- Keeps two batteries and a satellite receiver from shifting on the floor of a rover's foam box.
- Room on the floor: 554 x 340 mm, with the middle as datum. The box's rim, which is glued on last, narrows the mouth to 534 x 320 mm.
- Batteries: 170 mm along the box, 260 mm across, 204 mm high, 22 kg each.
- Receiver: 55 mm along, 135 mm across, 200 mm high, 1.3 kg. It stands at the rear, where the leads go out.
- Cases have 8 mm corners and vary by about a millimetre.
- A beam under the lid keeps them down along the centre line, 2 mm above their tops. It is cut to suit batteries within 190 mm of the middle and the receiver from 190 to 255 mm.
- Knocks of 2 g in any level direction.
- All three are lifted out by hand; -25 °C.
- Ten a year.

One board with three windows holds everything, and it's simpler to place than loose blocks. It is routed from foam, 553 x 339 mm, so it drops into the room with 0.5 mm all round. It must be glued to the floor before the rim goes on, because it doesn't pass the mouth.

The batteries stand at ±95 mm and the receiver at -228 mm, which puts each under its part of the beam. That leaves webs of 18 mm between the windows and 20 mm behind the receiver. Each window is 2 mm larger than its case, for the scatter in size, and has the same 8 mm corners.

The board is 55 mm thick. A 2 g knock from a battery is 22 x 9.81 x 2 = 432 N. Sideways it falls on 170 x 55 mm, which is 46 kPa. Along the box, the 18 mm web between the batteries can't take it alone: 432 x 27.5 / (262 x 18² / 6) is 0.84 MPa at its foot. It bends until it leans on the other battery, so both push on the end of the board with 864 N. At the rear they bear beside the receiver's window, on (260 - 137) x 55 mm, which is 128 kPa on average. The pressure isn't even, because a battery's centre of gravity is about 102 mm up: the knock tips it with 432 x 102 = 44 N m, while its weight and the board's upper edge can hold only 216 x 85 + 432 x 55 = 42 N m. It tips until the beam stops it, and presses hardest on the upper edge. The board must therefore be of rigid foam with a compressive strength of 300 kPa, such as extruded polystyrene. Of that, the top 864 / (123 x 0.3) = 23 mm can carry the whole push, about 43 mm up, and the beam then takes (432 x (102 - 43) - 216 x 85) / 170 = 42 N from each battery. Most of each case still stands free above it, which is enough to grip the receiver. A smooth case of 22 kg can't be held safely by its sides, and the windows leave no room for fingers underneath, so the batteries must have carrying handles at both ends.

CAD program (FreeCAD, mm):

```python
"""Battery chock."""

import FreeCAD as App
import Part
from FreeCAD import Vector

BOX_L = 644
BOX_W = 430
FOAM_T = 45
CHOCK_T = 55
ROOM_L, ROOM_W = BOX_L - 2 * FOAM_T, BOX_W - 2 * FOAM_T
BATTERY = (170, 260, 204)
BATTERY_X = 95
RECEIVER = (55, 135, 200)
RECEIVER_X = -228
CASE_R = 8
CASE_PLAY = 2  # added to each case's length and width, for the scatter in size


def rounded(length, width, radius, height, at=(0, 0)):
    """A block with round upright corners, centred on at and standing on z = 0."""
    box = Part.makeBox(length, width, height, Vector(at[0] - length / 2, at[1] - width / 2, 0))
    uprights = [e for e in box.Edges if e.BoundBox.ZLength > height / 2]
    return box.makeFillet(radius, uprights)


chock = rounded(ROOM_L - 1, ROOM_W - 1, CASE_R, CHOCK_T)
for size, x in ((BATTERY, BATTERY_X), (BATTERY, -BATTERY_X), (RECEIVER, RECEIVER_X)):
    chock = chock.cut(rounded(size[0] + CASE_PLAY, size[1] + CASE_PLAY, CASE_R, CHOCK_T, (x, 0)))

result = chock
Part.show(result)
```
